On a hand-driven bench station that holds a probe card over a 50.8 mm contact chuck, this rail carries the card's right edge, with the card's underside 29.6 mm above the rail's seats and parallel to the chuck within 10 µm across its face. Taking the seat plane, mid-depth and the line of the seats' two M4 threads (at ±47.5 mm, right through the 9 mm thick wing) as datum, the seats are pads from 38.5 to 61 mm either side of the middle, the card's edge lies 3.175 mm inboard of the line, and a loose strip, 12.3 × 122 × 4 mm, is pressed flat on cards 1.5 to 3.2 mm thick by two M4 thumbscrews on the line at ±38 mm, 14 mm long under the head. Only the card's outer 4 mm may be touched, needles lift this edge with up to 18 N, and 100 rails a year work indoors at 18 to 28 °C.

The card may be held by 4 mm at most, and the strip must press on every thickness. The ledge is 3.6 mm wide, so 3.2 mm of card rests on it with 0.4 mm free at the edge. It is 1.4 mm deep, so even a 1.5 mm board stands proud and takes the pressure.

The thumbscrews press outboard of the card, which would tip the strip. Two M3 threads, 3 mm outside the screw line, take set screws that support its outer side at the card's height.

The fixing screws sit in 7.5 mm counterbores, with their heads below the strip. With 21 mm under the head, an M4 × 30 screw puts 9 mm into the seat.

A notch 17.5 mm wide at mid-length leaves 6.5 mm of height. Even with all 18 N there, between screws 95 mm apart, the stress is (18 × 95 / 4) / (12.3 × 6.5² / 6) = 5 MPa.

I mill it from 6061-T6 bar and anodise it black. The feet are lapped together with the opposite rail's, as the ledges set the card's level.

The model, in CadQuery:

```python
"""Right rail."""

import cadquery as cq

COARSE = {2.5: 0.45, 3: 0.5, 4: 0.7, 5: 0.8, 6: 1}
CLEAR = {2.5: 2.9, 3: 3.4, 4: 4.5}
CHIP_ROOM = 2  # pitches drilled beyond the tap
DEPTH = 122
RAIL_IN = 6.35  # screw line to inner face
RAIL_SCREW_Y = 47.5
THUMB_Y = 38
RAIL_W, RAIL_H, RAIL_R = 12.3, 31, 2
LEDGE_W, LEDGE_DEPTH = 3.6, 1.4  # cards of 1.5 to 3.2 mm stand proud, so the strip squeezes them
HEELS = [(3, -30), (3, 30)]  # screws under the strip, backed out level with the card's top so that it lies flat
HEEL_TAP = 9
RAIL_GRIP, RAIL_CBORE, RAIL_TAP = 21, 7.5, 12
NOTCH_W, NOTCH_Z = 17.5, 6.5


def blind(d, z0, z1):
    """A drilled hole from z0, at full size as far as z1, with its point."""
    return (
        cq.Workplane("XZ")
        .polyline([(0, z0), (d / 2, z0), (d / 2, z1), (0, z1 - 0.3 * d)])
        .close()
        .revolve(360, (0, 0), (0, 1))
    )


def tapped(d, z0, z1):
    thread = cq.Workplane("XY", origin=(0, 0, z1)).circle(d / 2).extrude(z0 - z1)
    return thread.union(blind(d - COARSE[d], z0, z1 - CHIP_ROOM * COARSE[d]))


def make_left_rail():
    """The screw line is x = 0, and the card lies toward -x."""
    rail = (
        cq.Workplane("XY")
        .center(RAIL_W / 2 - RAIL_IN, 0)
        .box(RAIL_W, DEPTH, RAIL_H, centered=(True, True, False))
        .edges("|Z and >X")
        .fillet(RAIL_R)
    )
    ledge = cq.Workplane("XY", origin=(-RAIL_IN, 0, RAIL_H)).box(2 * LEDGE_W, DEPTH, 2 * LEDGE_DEPTH)
    rail = (
        rail.cut(ledge)
        .faces(">Z")
        .workplane(origin=(0, 0, RAIL_H))
        .pushPoints([(0, -RAIL_SCREW_Y), (0, RAIL_SCREW_Y)])
        .cboreHole(CLEAR[4], RAIL_CBORE, RAIL_H - RAIL_GRIP)
    )
    thumb = tapped(4, RAIL_H, RAIL_H - RAIL_TAP)
    for y in (-THUMB_Y, THUMB_Y):
        rail = rail.cut(thumb.translate((0, y, 0)))
    heel = tapped(3, RAIL_H, RAIL_H - HEEL_TAP)
    for x, y in HEELS:
        rail = rail.cut(heel.translate((x, y, 0)))
    return rail


plain = make_left_rail()
notch = cq.Workplane("XY", origin=(0, 0, NOTCH_Z)).box(
    2 * RAIL_W, NOTCH_W, RAIL_H, centered=(True, True, False)
)

result = plain.cut(notch)
```
